The top of a plate heater touches the wells of a 96-well microplate from below and warms them to 96 °C.

Datum: the hot plate's top face, at its centre; mm.

- Wells: 8 along x, 12 along y, pitch 9. Their tips are 90° cones about 6.5 across.
- Hot plate below: 56 x 100 x 10, over a 6 mm insulator of the same outline. M2.5 threads at x = 0, y = ±45. Set screws lie flush at x = 10, y = ±14; the block may be fitted either way round.
- Leads leave the hot plate on one long side and must be shielded from drips, down to the insulator's underside.
- A fixed rubber lip, at rest 73.2 x 109.2 inside with corners R5.6, wipes the outer sides over a 25 mm stroke. It touches from 14 above the datum when the heater is down to 11 below it when up.
- The block rises through an opening 83 x 128, its corners cut off by 9.2 at 45°.
- Spills, ethanol. 500 a year.

Heat must spread evenly from a small hot plate to 96 wells, so the block is 6061 aluminium, milled from solid and anodised black against spills. It is 74 x 110 mm and 15 mm thick above the hot plate, which leaves 11.6 mm of metal under the cups.

Each cup is a 90° cone, 6.8 mm across and 3.4 mm deep, so a well's tip touches along its flank. The outer cups keep 2.1 mm to the edge, the four in the corners 1.9 mm.

A skirt 2 mm thick hangs 16 mm down, level with the insulator's underside. It leaves 7 mm beside the hot plate's long sides for the leads. Its outside continues the block's, so the lip wipes one smooth face from top to bottom of the stroke.

The two M2.5 screws sit midway between four wells, with heads sunk 9 mm; 0.46 mm of metal remains to the nearest cups. Four pockets, 7 mm across and 1 mm deep, clear the set screws either way round.

The model, in build123d:

```python
"""Heating block, the right way up. The centre of the hot plate's top face lies at x = 0, y = 180, z = 100."""

from build123d import *

STATION_R = 180
WELL, WELLS = 9, (8, 12)  # ANSI SLAS 4
CARRIER, CARRIER_Z = (132, 104, 6), 54
FLOAT_L = 30
HOT_PLATE = (56, 100, 10)
CARTRIDGE_Y = 14
CARTRIDGE_SET_X = 10
BLOCK, BLOCK_CORNER, CUP, BLOCK_SCREWS, BLOCK_SCREW_DEEP = (74, 110, 15), 6, (6.8, 3.4), (-45, 45), 9  # 90 degree cups for the wells' tips
SET_RELIEF = (7, 1)  # pockets in the block's underside clear the cartridges' set screws, whichever way round it lies
SKIRT_T, SKIRT_H = 2, 16  # the skirt lengthens the block's sides, so that the rubber lip touches them over the whole stroke
CLEAR = {2.5: 2.9, 3: 3.4, 4: 4.5, 5: 5.5, 6: 6.6}
HIGH = (Align.CENTER, Align.CENTER, Align.MAX)
UP = Rot(0, 0, 0)
DOWN = Rot(180, 0, 0)


def corners(w, h, about=(0, 0)):
    return [(about[0] + x * w / 2, about[1] + y * h / 2) for x in (-1, 1) for y in (-1, 1)]


def on(points, z, way=UP):
    return [Pos(x, y, z) * way for x, y in points]


def level(z):
    return Plane.XY.offset(z)


def drill(places, d, depth):
    with Locations(*places):
        Cylinder(d / 2, depth, align=HIGH, mode=Mode.SUBTRACT)


CENTRE = (0, STATION_R)  # the hot plate's centre, in plan
GRID = [((i - (WELLS[0] - 1) / 2) * WELL, STATION_R + (j - (WELLS[1] - 1) / 2) * WELL) for i in range(WELLS[0]) for j in range(WELLS[1])]
CARRIER_TOP = CARRIER_Z + CARRIER[2]
HOT_Z = CARRIER_TOP + FLOAT_L
BLOCK_Z = HOT_Z + HOT_PLATE[2]
BLOCK_SCREW_AT = [(0, STATION_R + y) for y in BLOCK_SCREWS]
SET_RELIEF_AT = corners(2 * CARTRIDGE_SET_X, 2 * CARTRIDGE_Y, CENTRE)


def station_plate(size, z, corner):
    with BuildSketch(level(z)) as outline:
        with Locations(CENTRE):
            RectangleRounded(*size[:2], corner)
    return outline.sketch


top = BLOCK_Z + BLOCK[2]
with BuildPart() as block:
    extrude(station_plate(BLOCK, BLOCK_Z - SKIRT_H, BLOCK_CORNER), amount=SKIRT_H + BLOCK[2])
    extrude(station_plate([v - 2 * SKIRT_T for v in BLOCK], BLOCK_Z - SKIRT_H, BLOCK_CORNER - SKIRT_T), amount=SKIRT_H, mode=Mode.SUBTRACT)
    drill(on(SET_RELIEF_AT, BLOCK_Z, DOWN), *SET_RELIEF)
    with Locations(*on(GRID, top)):
        Cone(0, CUP[0] / 2, CUP[1], align=HIGH, mode=Mode.SUBTRACT)
    with Locations(*on(BLOCK_SCREW_AT, top)):
        CounterBoreHole(CLEAR[2.5] / 2, 2.5, BLOCK_SCREW_DEEP, BLOCK[2])

result = block.part
```
